Lower leg link that carries a robot's wheel motor. Datum: wheel axis, on the face that takes the sensor board; x toward the knee, z outboard.

- Knee at x 72: a fixed 4 mm post. The upper link's face is at z 32.
- Tyre: radius 19 mm, z 13.5 to 35.5.
- Body side at z 23.5; servo screws' heads stand out to z 24.5 where the folded link passes. When folded, an 11.6 mm servo boss comes with its centre 12.3 mm from the link's line, up to z 27.5.
- Motor, 28 mm across, inside the wheel with its base inboard of the tyre: M2.5 threads 3.5 deep, at radius 8 (45°, 225°) and 9.5 (135°, 315°). Its 6 mm magnet projects 3 mm and needs 3 mm to the board.
- Board: 28 mm disc, 1.2 thick, on the same 10 mm screws. Socket and plug reach x 14.3, 6 wide; test pads at y ±11.7.
- A 1.6 x 3 mm wire bundle comes from the knee and needs strain relief by a 2.5 mm tie. Its two plugs, 5.5 and 6.75 mm wide and 2.7 thick, are drawn through the link one after the other.
- Load: 23 N upward at the tyre's middle. Motor up to 70 °C.
- 200 a year.

The knee lies outboard of the body and the motor's base inboard of the tyre, so the link has to step over the tyre. An arm 8.6 x 6 mm runs at z 25.5 to 31.5, clear of body, boss and upper link. A bridge starts at radius 20, 1 mm off the tyre, and leads to the motor plate.

The plate is 6 mm thick: magnet and gap need just that, and the 10 mm screws enter the motor by 2.8 mm. A central opening and a 7 mm slot clear sensor and plug, and the rim is scooped over the test pads.

PETG softens near 80 °C, so the motor's 70 °C leaves little margin and is to be tested. Printing on the plate makes the motor's seat a top face, with the arm on supports, but the bridge's layers then lie across the load. Two ribs, 4 x 7 x 2.5 mm, brace its root; I estimate 14 MPa there, to be tested. Slots 3.6 mm wide pass the wires and their plugs, and a bar on the bridge anchors the tie. The post's hole is reamed.

The model, in CadQuery:

```python
"""Motor link. Origin on the axle, on the encoder's side of the motor plate. The arm bridges the tyre to reach the plate."""

import math
import cadquery as cq

LOWER = 72
LINK_T, LINK_GAP = 6, 0.5
LOWER_W = 8.6
UPPER_X = 60  # inner face of the upper links; this, PLATE_X and ANCHOR_X are measured along the axle from the robot's middle, 28 inboard of the origin
MOTOR_LINK_X = UPPER_X - LINK_GAP - LINK_T
SLOT_R = 0.8
HARNESS_SLOTS, HARNESS_SLOT_W = ((27, 38), (41, 52)), 3.6
PLATE_X, PLATE_T, PLATE_D = 28, 6, 28  # motor plate, inboard of the wheel
BRIDGE_TOP, BRIDGE_ROOM = 24.5, 20  # from the axle
BRIDGE_SLOT_L, BRIDGE_BLEND = 9, 2
ROOT_RIB_H, ROOT_RIB_L, ROOT_RIB_T = 4, 7, 2.5  # two ribs under the bridge brace it to the plate, where its slot weakens it
ANCHOR_X, ANCHOR_FLAT, TIE_PLAY = 49, 2.7, 0.2  # a bar on the bridge, to which the harness is tied behind the arm's slot
SCOOP_W, SCOOP_DEPTH = 11, 4  # the plate's rim is cut back over the encoder's test pads
SENSOR_ROOM_D, SOCKET_ROOM_W, SOCKET_ROOM_TO = 10, 7, 19
PLATE_HOLE_D = 2.9  # ISO 273 medium for the motor's M2.5 screws
LEAD_IN = 0.3
POST_D = 4
POST_GRIP = 0.03  # in a hole reamed 5/32 inch
MOTOR_HOLES = [(r * math.cos(math.radians(a)), r * math.sin(math.radians(a))) for r, a in ((8, 45), (9.5, 135), (8, 225), (9.5, 315))]
HARNESS = (1.6, 3)
TIE_TAB = (6, 2)
TIE_W = 2.5
TIE_T = 1
ANCHOR_TOP = BRIDGE_TOP + TIE_PLAY + TIE_T + TIE_TAB[1]  # from the axle


def rounded(length, width):
    return cq.Sketch().rect(length, width).vertices().fillet(SLOT_R)


arm_z, tie_z, eye = MOTOR_LINK_X - PLATE_X, ANCHOR_X - PLATE_X, POST_D - POST_GRIP
corner = (BRIDGE_TOP, LOWER_W / 2)
touch = math.atan2(corner[1], corner[0]) + math.acos(PLATE_D / 2 / math.hypot(*corner))
flank = (PLATE_D / 2 * math.cos(touch), PLATE_D / 2 * math.sin(touch))
wedge = [(flank[0], -flank[1]), (BRIDGE_TOP, -LOWER_W / 2), (BRIDGE_TOP, LOWER_W / 2), flank]
tyre_room = cq.Workplane("XY").circle(BRIDGE_ROOM).extrude(arm_z + LINK_T)

# motor plate
plate = cq.Workplane("XY").polyline(wedge).threePointArc((-PLATE_D / 2, 0), wedge[0]).close().extrude(PLATE_T)

# bridge
bridge = cq.Workplane("XY").polyline(wedge).close().extrude(arm_z + LINK_T).cut(tyre_room)

# arm
arm = (
    cq.Workplane("XY", origin=(LOWER / 2, 0, arm_z))
    .slot2D(LOWER + LOWER_W, LOWER_W)
    .extrude(LINK_T)
    .cut(tyre_room)
)
for start, end in HARNESS_SLOTS:
    arm = arm.cut(
        cq.Workplane("XY", origin=((start + end) / 2, 0, arm_z))
        .placeSketch(rounded(end - start, HARNESS_SLOT_W))
        .extrude(LINK_T)
    )
arm = arm.faces(">Z").workplane(origin=(LOWER, 0, 0)).cskHole(eye, eye + 2 * LEAD_IN, 90)

# gusset between arm and bridge
gusset = (
    cq.Workplane("XZ")
    .polyline([(BRIDGE_TOP, arm_z - BRIDGE_BLEND), (BRIDGE_TOP + BRIDGE_BLEND, arm_z), (BRIDGE_TOP, arm_z)])
    .close()
    .extrude(LOWER_W / 2, both=True)
)

link = plate.union(bridge).union(arm).union(gusset)

# root ribs, either side of the wires
for way in (-1, 1):
    link = link.union(
        cq.Workplane("XZ")
        .workplane(offset=way * SOCKET_ROOM_W / 2)
        .polyline([(BRIDGE_ROOM - ROOT_RIB_H, PLATE_T), (BRIDGE_ROOM, PLATE_T), (BRIDGE_ROOM, PLATE_T + ROOT_RIB_L)])
        .close()
        .extrude(way * ROOT_RIB_T)
    )

# the tie's anchor, and its tunnel
tunnel = cq.Workplane("XZ", origin=(BRIDGE_TOP, 0, tie_z)).box(
    TIE_T + TIE_PLAY, TIE_W + 2 * TIE_PLAY, HARNESS[1], centered=(False, True, True)
)
anchor = (
    cq.Workplane("XZ")
    .polyline([
        (BRIDGE_TOP, arm_z),
        (BRIDGE_TOP, tie_z - ANCHOR_FLAT - ANCHOR_TOP + BRIDGE_TOP),
        (ANCHOR_TOP, tie_z - ANCHOR_FLAT),
        (ANCHOR_TOP, arm_z),
    ])
    .close()
    .extrude(HARNESS[1] / 2, both=True)
    .cut(tunnel)
)
link = link.union(anchor)

# scoops
for way in (-1, 1):
    link = link.cut(
        cq.Workplane("YZ")
        .polyline([(way * (PLATE_D / 2 - SCOOP_DEPTH), 0), (way * PLATE_D / 2, 0), (way * PLATE_D / 2, SCOOP_DEPTH)])
        .close()
        .extrude(SCOOP_W / 2, both=True)
    )

# the bridge's slot
link = link.cut(
    cq.Workplane("YZ", origin=(BRIDGE_TOP, 0, PLATE_T + BRIDGE_SLOT_L / 2))
    .placeSketch(rounded(HARNESS_SLOT_W, BRIDGE_SLOT_L))
    .extrude(BRIDGE_ROOM - BRIDGE_TOP - 1)
)

# room for the sensor, its socket and its plug
sensor_room = cq.Workplane("XY").circle(SENSOR_ROOM_D / 2).extrude(PLATE_T)
socket_room = (
    cq.Workplane("XY", origin=(SOCKET_ROOM_TO / 2, 0, 0))
    .placeSketch(rounded(SOCKET_ROOM_TO, SOCKET_ROOM_W))
    .extrude(PLATE_T)
)
motor_holes = cq.Workplane("XY").pushPoints(MOTOR_HOLES).circle(PLATE_HOLE_D / 2).extrude(PLATE_T)

result = link.cut(sensor_room.union(socket_room)).cut(motor_holes)
```
